In the track drive of a window robot, one piece links the motor's worm to the last gear. It turns freely on a fixed pin. The yearly need is 200,000.

Heights are along the pin, from the belt's middle plane.
- Pin: 3 mm. The piece has the room from 12.9 to 28 mm between two fixed faces, and a radius of 11 mm.
- Worm: brass, one start, right hand, module 0.6, pitch diameter 5.2 mm. Its axis crosses at height 24, 12.5 mm from the pin.
- Last gear: glass-filled nylon, 29 teeth of module 0.8 with a profile shift of -0.35, from height 13 to 19, on an axle 16 mm from the pin.
- Torque through the piece: 0.17 N m rated, 0.30 N m at the motor's limit.
- The worm turns at 5,200 rpm. The box is greased once, for life.

Both centre distances settle the teeth. The worm's side needs (2 × 12.5 - 5.2) / 0.6 = 33 teeth, and the other side 2 × 16 / 0.8 - 29 = 11. I make wheel and pinion one piece, so no joint has to carry the torque.

Acetal runs well on brass and on the pin, with little grease. The piece is moulded along its axis, gated on the rim, and the worm teeth are then hobbed. They slant by the worm's lead angle, atan(0.6 / 5.2) = 6.6°, so they line up with its thread. The wheel isn't hollowed round the worm, so the flanks touch at a spot near the middle of the 5 mm width, which spreads as the acetal wears in. The hob also takes off the gate's mark.

Eleven teeth would be undercut, so the pinion gets a shift of +0.35, which matches the partner. Its roots are rounded by 0.35 mm, since at 0.30 N m they carry 69 N. A collar of 11.6 mm ties the teeth's ends to the wheel.

The wheel is cored out to a web of 2 mm to keep the wall even. Overall the piece runs from 13.0 to 27.8, with 0.3 mm of end play.

CAD program (build123d, mm):

```python
"""Worm wheel."""

from functools import cache
from math import acos, atan, cos, degrees, pi, radians, sin, tan
from build123d import *

DRAFT = 1
QUARTERS = (0, 90, 180, 270)
SPUR_MODULE = 0.8
PINION_TEETH = 11
SHIFT = 0.35
PINION_L = 7.8
PINION_COLLAR = 11.6
PINION_ROOT_R = 0.35
WORM_MODULE = 0.6
WORM_WHEEL_TEETH = 33
WORM_D = 5.2
WORM_WHEEL_Z = (21.5, 26.5)
LID_Z = 28
LAY_PIN = (3, 20)
LAY_BOSS_Z = (9.8, 12.9)


def discs(d, *places):
    with BuildSketch() as sketch:
        with Locations(*(places or [(0, 0)])):
            Circle(d / 2)
    return sketch.sketch


def outline(points, r=0, grow=0):
    with BuildSketch() as sketch:
        Polygon(*points, align=None)
        if grow:
            offset(amount=grow, kind=Kind.INTERSECTION)
        if r:
            fillet(sketch.vertices(), r)
    return sketch.sketch


def turned(angles=QUARTERS):
    return [Rot(0, 0, angle) for angle in angles]


def pad(sketch, z0, z1, draft=DRAFT, plane=Plane.XY, mode=Mode.ADD):
    """Extrudes a sketch from z0 to z1 on a plane; it narrows by the draft as it goes."""
    body = extrude(sketch, abs(z1 - z0), dir=(0, 0, 1), taper=draft, mode=Mode.PRIVATE)
    solids = [solid if z1 > z0 else solid.mirror(Plane.XY) for solid in body.solids()]
    add([plane.location * Pos(0, 0, z0) * solid for solid in solids], mode=mode)


def spin(profile, places=(Location(),), mode=Mode.ADD):
    """Revolves a profile of (radius, z) about the z axis of each place."""
    body = revolve(Plane.XZ * outline(profile), Axis.Z, mode=Mode.PRIVATE)
    add([(place if isinstance(place, Location) else Pos(*place)) * body for place in places], mode=mode)


def gear_outline(module, teeth, first, shift=0, root_r=0):
    """Involute teeth of 20 degrees with a backlash of 0.08; first is the angle of a tooth, and root_r rounds the roots of moulded teeth."""
    pitch, angle = module * teeth / 2, radians(20)
    base, tip, root = pitch * cos(angle), pitch + module * (1 + shift), pitch - module * (1.25 - shift)
    involute = lambda a: tan(a) - a
    half = lambda r: (module * (pi / 2 + 2 * shift * tan(angle)) - 0.08) / (2 * pitch) + involute(angle) - involute(acos(min(base / r, 1)))
    low = max(base, root)
    at = lambda r, way: (r * cos(half(r)), way * r * sin(half(r)))
    with BuildSketch() as tooth:
        with BuildLine():
            for way in (-1, 1):
                ThreePointArc(at(low, way), at((low + tip) / 2, way), at(tip, way))
            Line(at(tip, -1), at(tip, 1))
            Polyline(at(low, -1), at(root - 0.2, -1), at(root - 0.2, 1), at(low, 1))
        make_face()
    with BuildSketch() as sketch:
        with Locations(Rot(0, 0, first)):
            Circle(root)
        with Locations(*turned([first + 360 * k / teeth for k in range(teeth)])):
            add(tooth.sketch)
        if root_r:
            fillet([v for v in sketch.vertices() if Vector(v).length < root + 0.01], root_r)
    return sketch.sketch


WORM_HELIX = degrees(atan(WORM_MODULE / WORM_D))


def worm_wheel(rim):
    """The worm wheel's hub and pinion, in one with its rim."""
    z0, z1 = WORM_WHEEL_Z
    foot, top, bore = LAY_BOSS_Z[1] + 0.1, LID_Z - 0.2, LAY_PIN[0] / 2 + 0.06
    with BuildPart() as gear:
        add(rim)
        pad(gear_outline(SPUR_MODULE, PINION_TEETH, -90 + 180 / PINION_TEETH, SHIFT, PINION_ROOT_R), foot, foot + PINION_L, 0)
        pad(discs(PINION_COLLAR), z0, foot + PINION_L)
        spin([(3.2, z1), (7.4, z1), (7.3, z0 + 2), (3.3, z0 + 2)], mode=Mode.SUBTRACT)
        pad(discs(6.4), z1, top)
        spin([(0, foot), (bore + 0.3, foot), (bore, foot + 0.3), (bore, z0), (bore + 0.07, top), (0, top)], mode=Mode.SUBTRACT)
    return gear.part


@cache
def make_worm_wheel():  # its teeth slant by the worm's lead angle, so that they line up with its thread
    z0, z1 = WORM_WHEEL_Z
    twist = degrees((z1 - z0) * tan(radians(WORM_HELIX)) / (WORM_MODULE * WORM_WHEEL_TEETH / 2))
    teeth = Pos(0, 0, z0) * gear_outline(WORM_MODULE, WORM_WHEEL_TEETH, 90 - twist / 2).face()
    return worm_wheel(Solid.extrude_linear_with_rotation(teeth, (0, 0, z0), (0, 0, z1 - z0), twist))


result = make_worm_wheel()
```
